- Lid over an electronics bay at the end of a drone's chassis.
- Datum: chassis middle, level with the rails' top; x to the side, y outward to the bay's end.
- The bay's tray has its rim at height 0. Half its outline runs through (95, 364), (107, 370), (148, 350) and (172, 312). Foam 4 mm high lies on it and must be sheltered from spray.
- A sealing flange and, at y = 285, an upright bulkhead are bonded inside the lid.
- Four posts on the flange and a standoff 22 mm high, bonded under the roof at (0, 270) and standing at height 0, are screwed down from below.
- The lid also shelters cables between the bulkhead and the battery, whose head reaches y = 213.
- Two antennas with 31 mm cases stand level at x = ±141, y = 300, each on an M10 x 1 bush 9 mm long with a 5 mm nut.
- Load: its own seal and the antennas.
- Sun, hosing, chemicals.
- 400 a year.

This is a wide, shallow shell of about 355 x 157 mm with little load on it. At 400 a year I vacuum form it from ASA, which stands up to sunlight. An injection tool of that size would cost too much for the number.

The sheet is 3 mm. It is formed over a raised tool, so the sides lean 9° to release and the edges are rounded. The rim is trimmed afterwards. The lid's surface is about 1.4 times the area it covers, so the sheet thins to about 3 / 1.4 = 2.1 mm on average, mostly down the sides. The program draws 2 mm throughout. The tool has the shape of the lid's inside, so what is bonded in there still fits, and the roof stands up to 1 mm higher than drawn. The skirt comes out thinnest, and between the bulkhead and the battery it has no flange to stiffen it, so I measure the first lids there.

The skirt hangs 3 mm outside the tray's outline and ends 1 mm above the rail's top. Water then drips off outside the foam, while the bonded flange does the sealing. The front edge runs on past the bulkhead and stops just short of the battery, to roof over the cables.

The roof slopes, but the antennas must stand level. Each gets a raised boss 36 mm across with a flat top at 37 mm, drilled 10.2 mm in a jig. Even if the wall keeps the sheet's full 3 mm there, the 9 mm bush still fills its nut: 3 + 5 = 8 mm.

The part in FreeCAD (millimetres):

```python
"""Cover. The brief's height 0 is z = 598 here, and its outward y is -y."""

import math
import FreeCAD as App
import Part
from FreeCAD import Vector

CHASSIS_Z = 573  # middle of the rails
RAIL_H = 50
DECK = CHASSIS_Z + RAIL_H / 2
SKIN = 2
COVER_DRAFT = 9
COVER_RIM, COVER_EAVE = DECK + 1, 3  # the cover's skirt hangs outside the foam and keeps the spray off it
RIM = [(95, -364, 12), (107, -369.5, 10), (148, -350, 45), (172, -312, 45)]  # right half of the tray's outline
ROOF = [(100, 622, 30), (116, 630, 12), (190, 619)]  # right half of the cover's top
ANTENNA_AT, BOSS_D, BOSS_Z = (141, -300), 36, 635
ANTENNA_HOLE = 10.2


def sin(degrees):
    return math.sin(math.radians(degrees))


def cos(degrees):
    return math.cos(math.radians(degrees))


def tan(degrees):
    return math.tan(math.radians(degrees))


def heading(a, b):
    return math.degrees(math.atan2(b[1] - a[1], b[0] - a[0]))


def polar(radius, angle, centre=(0, 0)):
    return centre[0] + radius * cos(angle), centre[1] + radius * sin(angle)


def both_sides(half):
    """A whole outline from its right half."""
    return [*half, *[(-c[0], *c[1:]) for c in reversed(half)]]


def outline(*corners):
    """A closed wire from corners (u, v) or (u, v, radius)."""
    runs = []
    for before, corner, after in zip(corners[-1:] + corners[:-1], corners, corners[1:] + corners[:1]):
        p = Vector(corner[0], corner[1], 0)
        if len(corner) == 2 or not corner[2]:
            runs.append([p])
            continue
        a, b = ((Vector(q[0], q[1], 0) - p).normalize() for q in (before, after))
        half, r = math.degrees(a.getAngle(b)) / 2, corner[2]
        middle = (a + b).normalize()
        runs.append([p + a * (r / tan(half)), p + middle * (r / sin(half) - r), p + b * (r / tan(half))])
    edges = []
    for run, following in zip(runs, runs[1:] + runs[:1]):
        if len(run) == 3:
            edges.append(Part.Arc(*run).toShape())
        if (following[0] - run[-1]).Length > 1e-6:
            edges.append(Part.LineSegment(run[-1], following[0]).toShape())
    return Part.Wire(edges)


def inset(corners, by):
    """The same outline with every side moved inward."""
    turn = math.copysign(1, sum(a[0] * b[1] - a[1] * b[0] for a, b in zip(corners, corners[1:] + corners[:1])))
    moved = []
    for before, corner, after in zip(corners[-1:] + corners[:-1], corners, corners[1:] + corners[:1]):
        a, b = heading(before, corner), heading(corner, after)
        bend = (b - a + 180) % 360 - 180
        radius = corner[2] - by * math.copysign(1, bend * turn) if len(corner) > 2 and corner[2] else 0
        moved.append((*polar(by / cos(bend / 2), a + bend / 2 + 90 * turn, corner), max(radius, 0.2) if radius else 0))
    return moved


def upright(corners):
    """A face in the XZ plane from corners (x, z)."""
    return Part.Face(outline(*corners)).rotated(Vector(0, 0, 0), Vector(1, 0, 0), 90)


def prism(corners, start, end):
    """An upright outline extruded outward, from y = -start to y = -end."""
    return upright(corners).translated(Vector(0, -start, 0)).extrude(Vector(0, start - end, 0))


def drafted(corners, start, end, draft):
    """A prism whose sides lean in by the draft from start to end."""
    bottom = outline(*corners).translated(Vector(0, 0, start))
    top = outline(*inset(corners, abs(end - start) * tan(draft))).translated(Vector(0, 0, end))
    return Part.makeLoft([bottom, top], True, True)


def turned(profile, x, y):
    """A body of revolution from (radius, height) corners."""
    return upright(profile).revolve(Vector(0, 0, 0), Z, 360).translated(Vector(x, y, 0))


Z = Vector(0, 0, 1)
ANTENNAS = [(s * ANTENNA_AT[0], ANTENNA_AT[1]) for s in (1, -1)]
COVER_SIDE, COVER_FRONT = (174, -262, 40), [(168, -238, 20), (150, -216, 14), (112, -216, 20), (100, -219, 20), (72, -219, 12), (62, -215, 10), (46, -227, 10)]
SKIRT = inset(both_sides([*RIM, COVER_SIDE, *COVER_FRONT]), -COVER_EAVE)[:len(RIM) + 1]
COVER_PLAN = both_sides(SKIRT + COVER_FRONT)


def cover_form(by):
    roof = both_sides(ROOF[:2] + [ROOF[2], (ROOF[2][0], DECK - 10)])
    form = drafted(inset(COVER_PLAN, by), COVER_RIM, BOSS_Z, COVER_DRAFT)
    form = form.common(prism(inset(roof, by), 200, 400))
    edges = []
    for e in form.Edges:
        along_roof = isinstance(e.Curve, Part.Line) and e.Length > 60 and abs(e.Vertexes[0].X - e.Vertexes[-1].X) < 0.01
        if min(v.Z for v in e.Vertexes) > DECK + 5 and e.Length < 200 and not along_roof:
            edges.append(e)
    form = form.makeFillet(4 - by, edges)
    boss = [(0, 610), (BOSS_D / 2 + 1.3 - by, 610), (BOSS_D / 2 - by, BOSS_Z - by, 2.5 - by), (0, BOSS_Z - by)]
    return form.fuse([turned(boss, x, y) for x, y in ANTENNAS]).removeSplitter()


cover = cover_form(0).cut(cover_form(SKIN))
for x, y in ANTENNAS:
    cover = cover.cut(Part.makeCylinder(ANTENNA_HOLE / 2, SKIN + 1, Vector(x, y, BOSS_Z), Vector(0, 0, -1)))

result = cover
Part.show(result)
```
